Between a centrifuge's steel bowl and its lid we need a seal against draught and splashes. It need not hold aerosols. It must also bridge the gap between bowl and housing, so that spills stay out of the machine.

Datum is the bowl's axis and upper edge. The bowl is 214 mm across outside, with a 0.8 mm wall. Round it the housing's deck lies 4 mm lower, starting at radius 108. The shut lid brings down a flat ring, radius 97 to 107, to 5.2 mm above the edge, and a hand can press its front 2.5 mm further. The lid should close lightly. Outside, stay within radius 112, where the lid's striker comes down. A 194 mm rotor is lifted out through the middle.

It is wiped with ethanol, and fitted by hand without glue.

A solid cushion would need a heavy press on the lid, so the seal is a thin lip that bends. Its tip stands 6 mm above the bowl's edge at radius 104. The lid's ring stops at 5.2, which bends the lip 0.8 mm, and there is room for it to go further when someone leans on the lid.

The foot grips the bowl without glue. Its groove is 0.7 mm wide for the 0.8 mm wall and 0.4 mm small on the radius, so the ring is stretched on. Outside, the body slopes down to the deck at radius 111.8 and covers the gap, so spills run off it.

Twenty-four ribs, 1.2 mm thick, support the lip from below and help it to spring back.

EPDM stands ethanol and repeated bending; 60 Shore A is the upper limit, to keep the lip soft. Compression moulding suits the shape, because the undercut lip can be stripped off the core.

The part in CadQuery (millimetres):

```python
"""Gasket. The bowl's axis is z, and its upper edge lies at z = 155, not at zero."""

import cadquery as cq

DECK_Z = 151
BOWL_R = 107
BOWL_T = 0.8
GASKET_R, GROOVE_Z, LIP_R, LIP_Z, GASKET_RIBS = 111.8, 155.5, 104, 161, 24

outside, ledge = BOWL_R - 0.4, GROOVE_Z + 1.2
inside = outside - BOWL_T + 0.1

gasket = (
    cq.Workplane("XZ")
    .moveTo(GASKET_R, DECK_Z)
    .threePointArc((109.6, 156.8), (LIP_R, LIP_Z))
    .lineTo(LIP_R, LIP_Z - 1.1)
    .threePointArc((106.4, 158.3), (108, ledge))
    .lineTo(inside - 1.2, ledge)
    .lineTo(inside - 1.2, DECK_Z + 2.2)
    .lineTo(inside, DECK_Z + 2.2)
    .lineTo(inside, GROOVE_Z)
    .lineTo(outside, GROOVE_Z)
    .lineTo(outside, DECK_Z)
    .close()
    .revolve(360, (0, 0, 0), (0, 1, 0))
)

rib = (
    cq.Workplane("XZ")
    .polyline([(inside - 1, ledge - 0.5), (108.6, ledge - 0.5), (107, 158.6), (inside - 1, 159.4)])
    .close()
    .extrude(0.6, both=True)
)
for i in range(GASKET_RIBS):
    gasket = gasket.union(rib.rotate((0, 0, 0), (0, 0, 1), 360 / GASKET_RIBS * i))

result = gasket
```
